A rubber track is tightened by pushing its idler wheel rearward with two M10 threaded rods, one along each flank of a steel channel beam. We need the fixed abutment for the rod.

The rod runs parallel to the flank, 14 off it, at the height of the idler's axle. The flank is flat for 40 above and below. The abutment and a nut 8.4 thick on each side of it must lie between 85 and 160 ahead of the axle's rearmost position. The nuts are turned with an open spanner.

The track pulls the idler forward; reckon with 2 kN in each rod. Mud and water reach this place. Four per robot, 400 a year.

A small block standing out from the flank, with a plain hole, is all the rod needs; the nuts do the adjusting. The hole is 11 mm, so the rod can find its own line.

The load acts 14 mm from the weld, so the root bends with 2,000 × 0.014 = 28 N·m. The block is 10 mm thick and 46 mm high, which gives a modulus of 46 × 10² / 6 = 767 mm³ and a stress of 37 MPa. Mild steel S235 is ample, and it welds well to the beam. The height also gives the weld its length.

The block reaches 28 mm from the flank, which leaves equal metal on both sides of the rod. Its two outer corners are rounded to 4 mm. It is laser-cut from plate with its hole, and coated with the beam.

The model, in CadQuery:

```python
"""Tension lug. The rod's axis is z; x points away from the flank, which lies at x = -14."""

import cadquery as cq

CLEAR = {3: 3.4, 4: 4.5, 5: 5.5, 6: 6.6, 8: 9, 10: 11, 16: 17}  # clearance holes
THICK_PLATE = 10
LUG_HEIGHT = 46
LUG_REACH = 28
ROD_OFFSET = 14
height = LUG_HEIGHT
hole = CLEAR[10]

block = (
    cq.Workplane("XY")
    .center(LUG_REACH / 2 - ROD_OFFSET, 0)
    .rect(LUG_REACH, height)
    .extrude(THICK_PLATE)
    .edges("|Z and >X")
    .fillet(4)
    .cut(cq.Workplane("XY").circle(hole / 2).extrude(THICK_PLATE))
)

result = block
```
